The rover's wheels are split at their middle plane into two equal halves, joined back to back for good before the tyre goes on. You design the half. Distances are from that plane. The tyre is a 145/70-6 with an inner tube: its bead needs a seat of 151.6 diameter at 50, tapering 5° inward to 33, with a flange outside it. Its valve needs an 11.5 hole, in one half of each wheel. The hub has a 44 nose and four M8 screws on a 72 circle. On the front wheels a brake drum of 100 diameter reaches 36 into the inner half. A kerb puts 900 N on a wheel, and braking up to 91 N m. Mud and salt. Forty halves a year.

The half is a round dish of even thickness. Forty a year don't pay for press tools, but one mandrel is enough to spin it, in soft DC01 steel, 1.5 thick. At the hub two halves lie together and make 3 mm under the screws; 91 N m on four of them is only 632 N each.

From the flat centre the sheet turns up at a radius of 55, which clears the drum by 5, and leans out to 59 at a depth of 24. That forms a well some 15 deep under the bead seat. The tyre needs it: one side of the bead drops in while the other is levered over the flange.

The valve hole sits in the well's sloping side, at a radius of 66. Every half gets one, so there is a single part, and a rim tape covers the spare. The bore is 44.4, to centre on the hub's nose. Powder coat keeps off the salt.

CAD program (FreeCAD, mm):

```python
"""Rim half."""

import math
import FreeCAD as App
import Part
from FreeCAD import Vector

Y = Vector(0, 1, 0)
Z = Vector(0, 0, 1)
CLEAR = {3: 3.4, 4: 4.5, 5: 5.5, 6: 6.6, 8: 8.5}
RIM_T = 1.5
RIM_HOLE = 44.4
RIM_SEAT, SEAT_TAPER, SEAT_Z = 151.6, math.tan(math.radians(5)), (33, 50)  # the bead seat of an ETRTO code 6 rim
RIM_FORM = [(RIM_HOLE / 2, RIM_T), (55, RIM_T), (59, 24), *((RIM_SEAT / 2 - RIM_T - (SEAT_Z[1] - z) * SEAT_TAPER, z) for z in SEAT_Z), (85, 52), (88, 58)]
WHEEL_BOLT_R, VALVE_R, VALVE_D = 36, 66, 11.5  # the hole takes a TR13 valve


def ring(radius, count, start=45):
    return [(radius * math.cos(a), radius * math.sin(a)) for a in (math.radians(start + 360 * k / count) for k in range(count))]


def bore(d, start, way, depth):
    return Part.makeCylinder(d / 2, depth, start, way)


def holes(d, points, top=40, depth=80):
    return [Part.makeCylinder(d / 2, depth, Vector(x, y, top - depth)) for x, y in points]


def rim_line(offset=0, radius=4):
    """Edges of the rim form with rounded corners, offset to its right."""
    points = [Vector(x, 0, z) for x, z in RIM_FORM]
    ways = [(b - a).normalize() for a, b in zip(points, points[1:])]
    edges = []
    start = points[0] + Y.cross(ways[0]) * offset
    for corner, way_in, way_out in zip(points[1:], ways, ways[1:]):
        half = way_in.getAngle(way_out) / 2
        trim = radius * math.tan(half)
        inward = (way_out - way_in).normalize()
        along = (way_in + way_out).normalize()
        a = corner - way_in * trim + Y.cross(way_in) * offset
        middle = corner + inward * (radius / math.cos(half) - radius) + Y.cross(along) * offset
        b = corner + way_out * trim + Y.cross(way_out) * offset
        edges += [Part.LineSegment(start, a).toShape(), Part.Arc(a, middle, b).toShape()]
        start = b
    end = points[-1] + Y.cross(ways[-1]) * offset
    edges.append(Part.LineSegment(start, end).toShape())
    return edges


WELL = Vector(RIM_FORM[3][0] - RIM_FORM[2][0], 0, RIM_FORM[3][1] - RIM_FORM[2][1])
VALVE_AT = Vector(RIM_FORM[2][0], 0, RIM_FORM[2][1]) + WELL * ((VALVE_R - RIM_FORM[2][0]) / WELL.x)
VALVE_WAY = WELL.cross(Y).normalize()

inside = rim_line()
outside = rim_line(RIM_T)
hub_end = Part.makeLine(outside[0].Vertexes[0].Point, inside[0].Vertexes[0].Point)
lip_end = Part.makeLine(inside[-1].Vertexes[-1].Point, outside[-1].Vertexes[-1].Point)
profile = Part.Face(Part.Wire([*inside, lip_end, *reversed(outside), hub_end]))

rim = profile.revolve(Vector(0, 0, 0), Z, 360)
for hole in holes(CLEAR[8], ring(WHEEL_BOLT_R, 4)):
    rim = rim.cut(hole)
rim = rim.cut(bore(VALVE_D, VALVE_AT + VALVE_WAY * 4, VALVE_WAY * -1, 8))

result = rim
Part.show(result)
```
